This part hangs a miniature camera between two fixed cheeks so that a pilot can set its tilt. Datum: the tilt axis, with y running back along the lens and z up.

- Cheeks: 6.1 mm apart. The part must fill that gap closely, because the cheeks are brittle and must not be drawn in.
- An M2 screw enters through each cheek along the tilt axis, reaches about 2.1 mm into the part and pulls with 80 N. It is loosened and tightened often.
- Camera, 1.85 g: lens axis 9.8 mm below the tilt axis, lens face 8.6 mm ahead of it. Behind the face come a hood 12 mm across to 3.7 mm, a neck 8 mm across to 9 mm, and then a 14 mm square body.
- The camera must go in and out from below without tools, and must not roll about its lens.
- Frontal knocks of 100 times the camera's weight.
- 500 needed a year.

The neck is the one place to hold the camera: 5.3 mm long between hood and body. A clip 5.1 mm long fits there with 0.1 mm at each end. Its mouth is 7.3 mm wide for the 8 mm neck, so each arm springs 0.35 mm. The clip's outside sits 0.3 mm higher than its bore, which tapers the arms so that they bend evenly.

PETG takes that bending if the layers follow the arms, so the cradle is printed on its front face.

On the tilt axis is a barrel 5 mm across and 6 mm long. It leaves 0.05 mm to each cheek, and its ends are chamfered to lead it in. Printed threads would not last under 80 N and frequent setting. The barrel is therefore drilled through at 3.1 mm for one glued brass insert, on which both screws pull.

A 4 mm wide web joins barrel and clip and leaves the arms long. Behind it a flat pad, 6 mm wide, sits 0.1 mm above the camera's body and keeps it from rolling.

CAD program (CadQuery, mm):

```python
"""Camera cradle."""

import cadquery as cq

PIVOT_BACK, PIVOT_UP = 8.6, 9.8  # from the centre of the lens's face to the tilt axis
HOOD_L = 3.7
NECK_D, NECK_END = 8, 9
CAMERA_W = 14
CRADLE_D, CRADLE_PLAY, CRADLE_MOUTH, WEB_W = 10.4, 0.1, 7.3, 4
CRADLE_RISE = 0.3  # of the clip's outside over its bore: the arms taper, and bend evenly
BARREL_D = 5
BARREL_W = 6
INSERT_SEAT_D = 3.1


def mirrored(half):
    """A whole outline from its half at +x."""
    return [*half, *[(-x, y) for x, y in reversed(half) if x]]


LENS_PLANE = cq.Plane(origin=(0, -PIVOT_BACK, -PIVOT_UP), xDir=(-1, 0, 0), normal=(0, 1, 0))

length, top = NECK_END - HOOD_L - 2 * CRADLE_PLAY, CAMERA_W / 2 + CRADLE_PLAY - PIVOT_UP

# a clip round the lens's neck
clip_plane = cq.Workplane(LENS_PLANE).workplane(offset=HOOD_L + CRADLE_PLAY)
mouth = mirrored([(CRADLE_MOUTH / 2, 0), (CRADLE_MOUTH / 2, -2.4), (CRADLE_MOUTH / 2 + 0.6, -4)])
clip = (
    clip_plane.center(0, CRADLE_RISE).circle(CRADLE_D / 2).extrude(length)
    .cut(clip_plane.center(0, CRADLE_RISE - CRADLE_D / 2).rect(CRADLE_D, 4).extrude(length))
    .cut(clip_plane.polyline(mouth).close().extrude(length))
)

# a narrow web leaves the clip's arms long
back, neck = NECK_END - CRADLE_PLAY - PIVOT_BACK, NECK_D / 2 - PIVOT_UP
web = (
    cq.Workplane("YZ")
    .polyline([(-2.1, 0.6), (-3.6, CRADLE_D / 2 - PIVOT_UP), (-3.6, neck - 0.5), (back, neck - 0.5), (back, 0)])
    .close()
    .extrude(WEB_W / 2, both=True)
)

# barrel, and the pad that keeps the camera level
barrel = (
    cq.Workplane("YZ")
    .moveTo(0, -BARREL_D / 2)
    .lineTo(0, top)
    .lineTo(1.8, top)
    .lineTo(1.8, -((BARREL_D / 2) ** 2 - 1.8**2) ** 0.5)
    .threePointArc((0, BARREL_D / 2), (0, -BARREL_D / 2))
    .close()
    .extrude(BARREL_W / 2, both=True)
    .faces("<X or >X").edges("%CIRCLE").chamfer(0.3)  # leads it in between the cheeks
)

result = (
    clip.union(web)
    .union(barrel)
    .cut(cq.Workplane(LENS_PLANE).circle(NECK_D / 2).extrude(NECK_END))
    .cut(cq.Workplane("YZ").circle(INSERT_SEAT_D / 2).extrude(BARREL_W / 2, both=True))
)
```
